Eighty of these are needed a year, eight to each robot, to hold its deck above its lower frame. Each stands between the underside of an upper rail and the top of a lower rail, 180 mm apart; both rails are 40 mm wide with 10 mm slots. The lower rail is drilled so that a key can turn a screw in its upper slot from below. The upper rail must stay uncut, as equipment stands on it. The worst-placed post is directly over the seat of a drive wheel's axle; the wheel pushes up with 360 N, 69 mm outboard of the post's axis. Measured from the lower end, the front pair also takes an M8 screw for a side panel at 97 mm on the outer face, and one other post takes two for a hose coupling at 76 and 102 mm on its rear face.

Slotted 40 x 40 profile suits all eight places with one piece: the slots take the panel and coupling screws at any height, so no post needs its own holes. Each is sawn to 180 mm.

Only the lower end is tapped, M8 and 22 mm deep, because only there can a key reach. The upper end stays plain and is held by a bracket beside it, which leaves the upper rail uncut.

The wheel bends the joint with 360 × 0.069 = 25 N m. An M8 screw at 8 N m pulls about 5 kN. The lower rail's edges are rounded by 3 mm, so the post bears on it out to 17 mm from its axis, and over that lever the screw keeps the post from tipping up to 85 N m. In the post itself, bending and compression together make about 11 MPa, counting only the profile's four corners.

CAD program (CadQuery, mm):

```python
"""Post, drawn lying along X; its lower, tapped end is at X = 0."""

import cadquery as cq

PROFILE, PROFILE_WALL, PROFILE_R = 40, 1.8, 3
SLOT, SLOT_LEAD, LIP, LIP_END, CHAMBER, CORE, CORE_BORE, WEB_STEP = 10, 0.8, 4, 8, 20, 13, 6.8, 1.3
HALF = PROFILE / 2
M8 = 8
END_THREAD = 22
POST_LENGTH = 180

SLOT_SIDE = [(SLOT / 2 + SLOT_LEAD, HALF), (SLOT / 2, HALF - SLOT_LEAD), (SLOT / 2, HALF - LIP), (LIP_END, HALF - LIP), (LIP_END, HALF - PROFILE_WALL),
             (CHAMBER / 2, HALF - PROFILE_WALL), (CHAMBER / 2, CHAMBER / 2 + WEB_STEP), (CORE / 2 - WEB_STEP, CORE / 2)]
VOID_IN, VOID_OUT = CHAMBER / 2 + PROFILE_WALL, HALF - PROFILE_WALL

bar = cq.Workplane("YZ").rect(PROFILE, PROFILE).extrude(POST_LENGTH).edges("|X").fillet(PROFILE_R)

slot = (
    cq.Workplane("YZ")
    .polyline([(-u, v) for u, v in SLOT_SIDE] + SLOT_SIDE[::-1])
    .close()
    .extrude(POST_LENGTH)
)
void = (
    cq.Workplane("YZ")
    .center((VOID_IN + VOID_OUT) / 2, (VOID_IN + VOID_OUT) / 2)
    .rect(VOID_OUT - VOID_IN, VOID_OUT - VOID_IN)
    .extrude(POST_LENGTH)
    .edges("|X and >Y and >Z")
    .fillet(PROFILE_R - PROFILE_WALL)
)
for angle in (0, 90, 180, 270):
    bar = bar.cut(slot.rotate((0, 0, 0), (1, 0, 0), angle))
    bar = bar.cut(void.rotate((0, 0, 0), (1, 0, 0), angle))

# core bore, with the M8 thread at the lower end
result = bar.faces("<X").workplane(origin=(0, 0, 0)).cboreHole(CORE_BORE, M8, END_THREAD)
```
